- Keeps an 11 kg battery level while one person draws it out of a robot's rear tunnel or slides it in. One on each side, 600 a year.
- Datum: robot's wheel axle at floor level; x from the centre line, y rearward, z up, mm.
- Battery: 163 wide, top z 165; pushed home it reaches from y 45 to 326. The hatch on its rear end, with handle and charging contacts, comes out with it: 1.1 kg more, centred at y 332. It slides on runners whose level part ends at y 304.
- Tunnel wall: inner face x 83, 5 thick, with holes for M5 × 20 screws from outside at y 230 and 280, z 176.
- Frame's top plate: underside z 187.
- Load: if let go with its front edge at y 250, the battery presses up with about 220 N on both sides together, hatch included.
- It must slide without grease and not scratch the battery's paint.

Drawn out by 105 mm, the battery with its hatch has its centre over the runners' end at y 304 and starts to tip. Its front edge is then at y 150. A strip over the battery from y 150 on catches it.

Acetal slides dry on painted steel and can be sawn from strip, with no tool to pay for. The section is 16 × 20 mm. Its 20 mm height puts the underside at z 166, 1 mm above the battery, and the top 1 mm below the top plate. The 16 mm width takes the full 15 mm of thread that the M5 screws reach past the wall, and their tips stay inside the strip. So the threads are cut straight into the acetal.

The rear end is mitred at 45°, with the underside the shorter. A battery that comes in slightly high is led down under the strip. The plain section serves either side.

The model, in CadQuery:

```python
"""Battery guide. About x = 0 and z = 0; the mitre leads the battery in."""

import cadquery as cq

GUIDE = (16, 20)
GUIDE_Y = (150, 306)
GUIDE_SCREW_Y = (230, 280)

(width, height), (front, rear) = GUIDE, GUIDE_Y

guide = (
    cq.Workplane("YZ")
    .polyline([
        (front, -height / 2),
        (rear - height / 2, -height / 2),
        (rear + height / 2, height / 2),
        (front, height / 2),
    ])
    .close()
    .extrude(width / 2, both=True)
)

screw_holes = (
    cq.Workplane("YZ")
    .pushPoints([(y, 0) for y in GUIDE_SCREW_Y])
    .circle(5 / 2)
    .extrude(width / 2, both=True)
)

result = guide.cut(screw_holes)
```
